The drive wheel and the arms of this toy robot are driven by one pinion, the output half of a slip clutch. It turns at about 750 rpm in grease.

Datum: the shoulder of its shaft, distances along the shaft.
1. The shaft is steel, 2 mm, with a 2.6 mm shoulder at 0, and runs on through the pinion to a bearing that begins at 20.5 mm. The pinion must be fast on it.
2. An acetal gear is pressed against it at 0 with 1.8 N. That gear's face has four grooves at 90 degrees, 1.8 to 4.2 mm in radius and 0.57 mm deep, with 30 degree flanks.
3. A 34-tooth wheel, module 0.5, meshes from 2.1 to 4.1 mm, at 11.44 mm centre distance.
4. A 22-tooth crown gear meshes from 3.6 to 4.7 mm. Its far side, at 15.3 mm, must not be touched.
5. 12 teeth; 3 mN m in running, with frequent slipping. 100,000 a year.

Two gears share one set of 12 teeth, so the toothed body runs 7.5 mm from the shoulder. That covers both meshes and ends far short of the crown gear's other side.

The dogs reach to 4 mm radius, but the teeth end at about 3.5 mm. A flange 8.6 mm across and 1.1 mm thick therefore backs them, and it stops 1 mm before the 34-tooth wheel. The four dogs are 0.55 mm high with 30 degree flanks, so they ride out of their grooves instead of shearing off.

Nylon is chosen because the other half is acetal: unlike plastics rub on each other with less wear. The bore is 1.97 mm for a press fit on the 2 mm shaft, with about 1.5 mm of material under the tooth roots. In the mould, one half forms the teeth and the other the dogs.

The model, in FreeCAD:

```python
"""Clutch pinion."""

import math
import FreeCAD as App
import Part
from FreeCAD import Vector

SHAFT_D = 2
SHAFT_GRIP = 0.03
MODULE, SHIFT, BACKLASH = 0.5, 0.3, 0.07
PINION_TEETH = 12
CLUTCH_X = dict(dog=-10, teeth=-8.9, face=-2.5)
DOGS, DOG_R, DOG_H, DOG_RAMP = 4, (2, 4), 0.55, 30


def slope(degrees):
    return math.tan(math.radians(degrees))


def ridges(count, r0, r1, high, ramp):
    """Radial ridges that hang from z = 0, evenly spaced, with flanks that rise at the angle ramp."""
    foot = 0.15 + (high + 0.1) / slope(ramp)
    corners = [(-foot, 0.1), (foot, 0.1), (0.15, -high), (-0.15, -high), (-foot, 0.1)]
    profile = Part.makePolygon([Vector(r0, y, z) for y, z in corners])
    ridge = Part.Face(profile).extrude(Vector(r1 - r0, 0, 0))
    return [ridge.rotated(Vector(0, 0, 0), Vector(0, 0, 1), 360 * k / count) for k in range(count)]


def gear_face(teeth):
    """Involute teeth of 20 degrees, the first along x, shifted out; the flanks run radially below the base circle."""
    pitch = MODULE * teeth / 2
    base = pitch * math.cos(math.radians(20))
    root = pitch + MODULE * (SHIFT - 1.35)
    tip = pitch + MODULE * (SHIFT + 0.8)

    def involute(r):
        angle = math.acos(min(base / r, 1))
        return math.tan(angle) - angle

    def half(r):
        return (MODULE * (math.pi / 2 + 2 * SHIFT * slope(20)) - BACKLASH) / (2 * pitch) + involute(pitch) - involute(r)

    def at(r, way, tooth):
        angle = 2 * math.pi * (tooth % teeth) / teeth + way * half(r)
        return Vector(r * math.cos(angle), r * math.sin(angle), 0)

    middle = (base + tip) / 2
    edges = []
    for k in range(teeth):
        edges += [
            Part.LineSegment(at(root, -1, k), at(base, -1, k)).toShape(),
            Part.Arc(at(base, -1, k), at(middle, -1, k), at(tip, -1, k)).toShape(),
            Part.LineSegment(at(tip, -1, k), at(tip, 1, k)).toShape(),
            Part.Arc(at(tip, 1, k), at(middle, 1, k), at(base, 1, k)).toShape(),
            Part.LineSegment(at(base, 1, k), at(root, 1, k)).toShape(),
            Part.LineSegment(at(root, 1, k), at(root, -1, k + 1)).toShape(),
        ]
    return Part.Face(Part.Wire(edges))


flange, long = (CLUTCH_X[end] - CLUTCH_X["dog"] for end in ("teeth", "face"))
pinion = gear_face(PINION_TEETH).extrude(Vector(0, 0, long))
pinion = pinion.fuse(Part.makeCylinder(DOG_R[1] + 0.3, flange)).removeSplitter()
pinion = pinion.multiFuse(ridges(DOGS, *DOG_R, DOG_H, DOG_RAMP)).removeSplitter()

# A bore right through the pinion, with a lead-in at the mouth
bore_r = (SHAFT_D - SHAFT_GRIP) / 2
pinion = pinion.cut(Part.makeCylinder(bore_r, long))
pinion = pinion.cut(Part.makeCone(bore_r + 0.15, bore_r, 0.3))

result = pinion.removeSplitter()
Part.show(result)
```
